Four seats on a robot's welded chassis carry its lift, and each also stops the upward swing of a wheel arm. Across the robot, sizes are from its middle; along it, from the seat's cross line.
- Below: the top edges of two steel plates, 115 to 121 mm and 186 to 194 mm out, both at one height.
- Above: the lift's flat base. On the cross line it has M6 clearance holes 130 and 170 mm out, and, over two of the seats, a 6 mm dowel place 150 mm out.
- Load: 4.2 kN down, 150 mm out and 35 mm towards the wheel axle.
- The arm is 10 mm thick, 222 to 232 mm out. Its flat land, 15 to 50 mm towards the axle, must stop at the height of the two plate edges.
- All four seats must lie in one plane after welding.
- Quantity: 800 a year.

One flat piece can be both seat and stop, since the arm must halt exactly at the height of the seat's underside. I laser-cut it from S355 plate and weld it along both supporting edges.

The main field is 85 by 140 mm, so it spans both plates and holds the load well inside its length. An ear 80 mm long runs out to 236 mm, 4 mm past the arm, and meets about 25 mm of the arm's land.

Welding moves the seats, so the plate starts thicker and all four are faced together, down to 8 mm. That leaves 8 mm of thread for the M6 screws. Threads and dowel hole are drilled after facing, through one jig, so that the lift's base drops on without fitting. Corners have a 5 mm radius, also where the ear leaves the pad.

CAD program (OpenSCAD, mm):

```openscad
// Bed pad: one of the four seats under the lift's base. Its ear ends the upward swing of a wheel arm.

$fn = 96;
eps = 0.01;

WEB_X = 115;
BED_X = 200;           // outer edge
BED_Y = 145;           // middle
BED_L = 140;           // length
BED_T = 8;             // thickness as faced
BED_EAR = [236, 80];   // reach and length of its ear
LIFT_X = 150;
BED_SCREWS = [[130, BED_Y], [170, BED_Y]];
BED_DOWEL = [LIFT_X, BED_Y];

corner_r = 5;
hole_d = 6;

module flat() {
    for (size = [[BED_X, BED_L], BED_EAR])
        translate([WEB_X, -size[1] / 2])
            square([size[0] - WEB_X, size[1]]);
}

// Rounds the inner corners, then the outer ones
module rounded(r) {
    offset(r = r) offset(delta = -r)
        offset(r = -r) offset(delta = r)
            children();
}

difference() {
    linear_extrude(BED_T)
        rounded(corner_r) flat();

    for (p = concat(BED_SCREWS, [BED_DOWEL]))
        translate([p[0], p[1] - BED_Y, -eps])
            cylinder(d = hole_d, h = BED_T + 2 * eps);
}
```
